- Inside a small drone, a soft lithium pouch cell lies under a nylon roof, and the roof has an opening of 11 × 18.4 mm. This part keeps connectors and wires above from touching the cell.
- Datum: the centre of that opening, on the roof's flat top; X forward.
- The roof's top runs from x = −8.8 to about 36 and to 15.7 mm either side.
- Free room: x = −11 to 37, and 14.5 mm either side.
- The lowest connector hangs 0.6 mm above the roof, over the opening. Users pull its plug with their fingernails.
- Loose leads lie over the rest of the roof and shake in flight.
- It is placed from above before the circuit board and stays for the product's life.
- Indoors, near a warm cell. 10,000 a year.

With 0.6 mm of height, only a film will fit. PET insulates and resists a fingernail. At 0.25 mm it takes less than half of the gap and leaves 0.35 mm under the connector.

It is cut from self-adhesive stock, so it needs no clips and cannot shift under the plug. The outline is a plain 45 × 27 mm rectangle, which a simple die cuts with little waste. It runs from x = −8.9 to 36.1, the whole length of the roof, so the loose leads also rest on a smooth surface.

Behind the opening it has 3.3 mm of roof to stick to, and 4.3 mm on each side. The width stops 1 mm short of the free room on each side, which allows for placing by hand. The corners have a 2 mm radius, because a sharp corner is where a film starts to peel.

The model, in FreeCAD:

```python
"""Insulating sheet. Its origin lies on the roof's top, 16.5 mm ahead of the opening's centre."""

import FreeCAD as App
import Part
from FreeCAD import Vector

SHEET_X, SHEET_Y, SHEET_T, SHEET_R = (-25.4, 19.6), 13.5, 0.25, 2

sheet = Part.makeBox(SHEET_X[1] - SHEET_X[0], 2 * SHEET_Y, SHEET_T, Vector(SHEET_X[0], -SHEET_Y, 0))

# The four upright edges are the only ones centred at half the thickness
corners = [e for e in sheet.Edges if abs(e.CenterOfMass.z - SHEET_T / 2) < 1e-6]
sheet = sheet.makeFillet(SHEET_R, corners)

result = sheet
Part.show(result)
```
